Each washing module of a wafer cleaner is built on a flat deck and lowered into the frame, where two rails carry it. This is the front one.

Datum: x from the left post's inner face, y backward from the deck's front edge, z from the deck's underside.

- Joins two posts, 50 mm deep, 835 mm apart.
- Deck screws M6 from above at x = 32.5 and 802.5, y = 25.
- The seat must be level with that of the rear rail, 673.5 mm behind.
- A partition sheet lies against the front at y = 0, so nothing may stand before it.
- A valve panel of about 12 kg with its valves hangs on the rear face at y = 50: M6 screws at x = 157.5 and 677.5, z = -29.
- The module weighs about 85 kg (estimate), half of it on this rail.
- The bay is damp with water and cleaner vapour.
- Two per machine, 24 a year.

A spinning module wants a level deck, and a welded frame isn't level enough as it comes. This rail is 304 box tube, sawn and welded between its posts. Then 1 mm is milled off its top, in the same set-up as the rear rail.

All four screws hold in the tube's own walls, since nobody can reach a nut inside. The wall is 6 mm. Milling leaves 5 at the top, which is five turns of M6 for the deck, and the rear wall keeps its full 6 for the valve panel.

The section is 50 x 50 mm before milling. That makes it flush with the posts, so the partition lies flat in front and the valve panel finds its face at y = 50.

It is also stiff. Half the module and the valve panel make 420 + 120 N. Spread along the rail, they bend it by 5 x 540 x 835³ / (384 x 193,000 x 299,000) = 0.07 mm, even with hinged ends.

CAD program (CadQuery, mm):

```python
"""Front deck rail."""

import cadquery as cq


def both(half, about=0):
    """The two places that lie half to each side."""
    return (about - half, about + half)


MAIN_W = 1820
TUBE = 50
SKIM = 1  # the seats of the robot and the spin modules are milled level in one set-up of the welded frame
POST_X = (0, (MAIN_W - TUBE) / 2, MAIN_W - TUBE)
BAY_W = POST_X[1] - TUBE
DECK_SCREWS = [(x, TUBE / 2) for x in both(385, BAY_W / 2)]
VALVE_PANEL_SCREWS = [(x, 20) for x in both(260, BAY_W / 2)]
HEAVY_WALL = 6  # of the members that are tapped for the robot, the spin modules and the pump set


def make_front_deck_rail():
    """A sawn length of box tube, drilled for the screws of the deck and the valve panel.

    z runs from the tube's underside, so the deck's underside lies at z = 49.
    """
    bore = (
        cq.Workplane("YZ", origin=(0, HEAVY_WALL, HEAVY_WALL))
        .rect(TUBE - 2 * HEAVY_WALL, TUBE - 2 * HEAVY_WALL, centered=False)
        .extrude(BAY_W)
        .edges("|X")
        .fillet(1)
    )
    skimmed = cq.Workplane("XY", origin=(0, 0, TUBE - SKIM)).box(BAY_W, TUBE, SKIM, centered=False)
    rail = (
        cq.Workplane("YZ")
        .rect(TUBE, TUBE, centered=False)
        .extrude(BAY_W)
        .edges("|X")
        .fillet(HEAVY_WALL + 1)
        .cut(bore)
        .cut(skimmed)
    )
    rail = (
        rail.copyWorkplane(cq.Workplane("XY", origin=(0, 0, TUBE - SKIM)))
        .pushPoints(DECK_SCREWS)
        .circle(6 / 2)
        .cutBlind(-(HEAVY_WALL + 1))
    )
    return (
        rail.copyWorkplane(cq.Workplane("XZ", origin=(0, TUBE, 0)))
        .pushPoints(VALVE_PANEL_SCREWS)
        .circle(6 / 2)
        .cutBlind(HEAVY_WALL + 1)
    )


result = make_front_deck_rail()
```
